A hand-cranked winding shaft lifts the grate of an outdoor grill. This part is the shaft's bearing end on the side away from the crank. Datum: the end face of the shaft tube.

- Shaft: 304 stainless steel tube, 30 mm outside, 26 mm bore. The part is fixed in its end for good.
- Bearing: a bronze bush, 14 mm bore, 27 mm long. Its 22 mm flange faces the tube, 3.5 mm from the datum.
- The part also limits the shaft's end float, to about 0.5 mm at this end.
- Load: up to 600 N across the axis, from ropes and hung meat. Slow turning, a few turns at a time.
- Smoke, heat and rain; no regular greasing.
- 300 a year.

Welding into a 304 tube and running in bronze without grease suggest the same stainless steel, turned from 32 mm bar.

The running part is 13.8 mm in diameter, which leaves 0.2 mm in the bush for heat and soot. It is 27 mm long, so it uses nearly the whole bush. 600 N makes 1.6 MPa of bearing pressure. Bending at the shoulder, 14 mm from the middle of the bush, is 8.4 Nm, or 33 MPa.

The shoulder is 30 mm in diameter, flush with the tube, and 3 mm thick. It closes the tube's end, gives the weld an edge and runs against the bush's flange with 0.5 mm of float.

Behind it a 25.7 mm spigot enters the tube by 15 mm. With 0.3 mm of clearance it slides in and still holds the journal in line during welding. Both ends have 1 mm chamfers.

CAD program (FreeCAD, mm):

```python
"""Idle journal.

z = 0 is the shoulder's running face; the datum, the tube's end face, is at z = -3.
The journal points to +z, the spigot to -z.
"""

import FreeCAD as App
import Part
from FreeCAD import Vector

SHEET = 2
SHAFT_D = 30
JOURNAL_D = 14
JOURNAL_PLAY = 0.2
SHOULDER = 3
JOURNAL_L, SPIGOT_L = 27, 15


def journal_profile(length):
    r, spigot, back = (JOURNAL_D - JOURNAL_PLAY) / 2, SHAFT_D / 2 - SHEET - 0.15, -SHOULDER - SPIGOT_L
    return [(0, length), (r - 1, length), (r, length - 1), (r, 0), (SHAFT_D / 2, 0), (SHAFT_D / 2, -SHOULDER),
            (spigot, -SHOULDER), (spigot, back + 1), (spigot - 1, back), (0, back)]


points = [Vector(x, 0, z) for x, z in journal_profile(JOURNAL_L)]
profile = Part.Face(Part.makePolygon(points + points[:1]))
result = profile.revolve(Vector(0, 0, 0), Vector(0, 0, 1), 360)
Part.show(result)
```
